The upper rear of a white delivery robot gets a black, scuff-resistant facing that lies on the painted metal skin and follows it round both corners. The skin is flat for 500 mm and then turns through 90° at an outside radius of 55 mm on each side; black side pieces carry on from 56 mm ahead of the end face. In heights above the ground, a service cover ends at 589 mm and the roof's band begins at 960 mm, where a push-in rubber seal needs a 3 mm seam and an edge to catch behind; trolleys and bags knock the facing, it stands in sun and rain, and we build 100 robots a year.

Paint alone would show every scuff, so the facing is black right through: 2 mm polycarbonate, which takes knocks that would crack acrylic. It has to be a UV-stabilised grade, as plain polycarbonate turns brittle in the sun.

It is one piece, routed flat at about 676 x 362 mm, since a laser chars polycarbonate's edges. Two millimetre polycarbonate shouldn't be curved cold much tighter than 200 mm, and the corners ask for 55, so it is bent hot over a form. One simple form does for 100 a year. The inside follows the skin's 55 mm radius, so the sheet lies close for bonding and needs no holes.

The lower edge is straight at 595 mm, 6 mm above the service cover, which can come off without touching it. The upper edge at 957 mm leaves the 3 mm seam, and the seal's barb catches behind it. Each end stops where the corner does, 1 mm short of the side piece, so either can be replaced alone.

The part in CadQuery (millimetres):

```python
"""Rear panel."""

import math

import cadquery as cq

HALF = 305
CORNER = 55
BELT = 957
SKIN = 2
REAR_PANEL_LOW = 595

FLAT = HALF - CORNER  # half width of the flat between the corners
INNER_MID = CORNER * math.sqrt(0.5)
OUTER_MID = (CORNER + SKIN) * math.sqrt(0.5)

# A sheet round one end of the body, standing proud of its surface, with legs back to x = CORNER.
result = (
    cq.Workplane("XY", origin=(0, 0, REAR_PANEL_LOW))
    .moveTo(-SKIN, -FLAT)
    .lineTo(-SKIN, FLAT)
    .threePointArc((CORNER - OUTER_MID, FLAT + OUTER_MID), (CORNER, HALF + SKIN))
    .lineTo(CORNER, HALF)
    .threePointArc((CORNER - INNER_MID, FLAT + INNER_MID), (0, FLAT))
    .lineTo(0, -FLAT)
    .threePointArc((CORNER - INNER_MID, -FLAT - INNER_MID), (CORNER, -HALF))
    .lineTo(CORNER, -HALF - SKIN)
    .threePointArc((CORNER - OUTER_MID, -FLAT - OUTER_MID), (-SKIN, -FLAT))
    .close()
    .extrude(BELT - REAR_PANEL_LOW)
)
```
